- Lists what is in a 25-place slide box, one handwritten line a place, and lives under the ceiling of the lid.
- Across the lid it lies between two rails 82.1 mm apart. Each rail has three beads, 10 mm long at a pitch of 45 mm, and the beads of the two rails are 81.6 mm apart.
- Measured down from the ceiling, the beads begin at 0.6 mm and reach full height at 1.0 mm.
- Along the lid there is 136 mm between the end walls.
- Glass stands as close as 1.2 mm below the ceiling and must not be touched.
- It has to stay in when the lid is turned over, yet come out by hand, again and again, for writing.
- Dry indoor use, though the air may be damp. Yearly need: 100,000.

White card takes pen and pencil and bends past the beads without tools. At 82 mm wide it lies unstrained between the rails and overlaps the beads by 0.2 mm on each edge. A wider card than the rails would bow toward the glass, and a much narrower one could slip off one side, so the die is ruled to suit the moulded lids.

The grain runs across the card, because card changes size least along its grain when damp. At 0.3 mm thick it buckles across its width at π² x 5000 x 0.30 / 82² = 2.2 N, so a hand can bow it free. Resting on the beads, it clears the glass by 0.5 mm before it sags.

Its length of 132 mm gives 25 lines of about 5.3 mm and leaves 2 mm at either end for a fingernail. A steel-rule die cuts the outline, with corners of 0.5 mm radius.

The model, in FreeCAD:

```python
"""Index card."""

import FreeCAD as App
import Part
from FreeCAD import Vector

CARD_L, CARD_W, CUT_R = 132, 82, 0.5
CARD_T = 0.3

card = Part.makeBox(CARD_W, CARD_L, CARD_T, Vector(-CARD_W / 2, -CARD_L / 2, 0))
corners = [e for e in card.Edges if e.BoundBox.ZLength > CARD_T / 2]
card = card.makeFillet(CUT_R, corners)

result = card
Part.show(result)
```
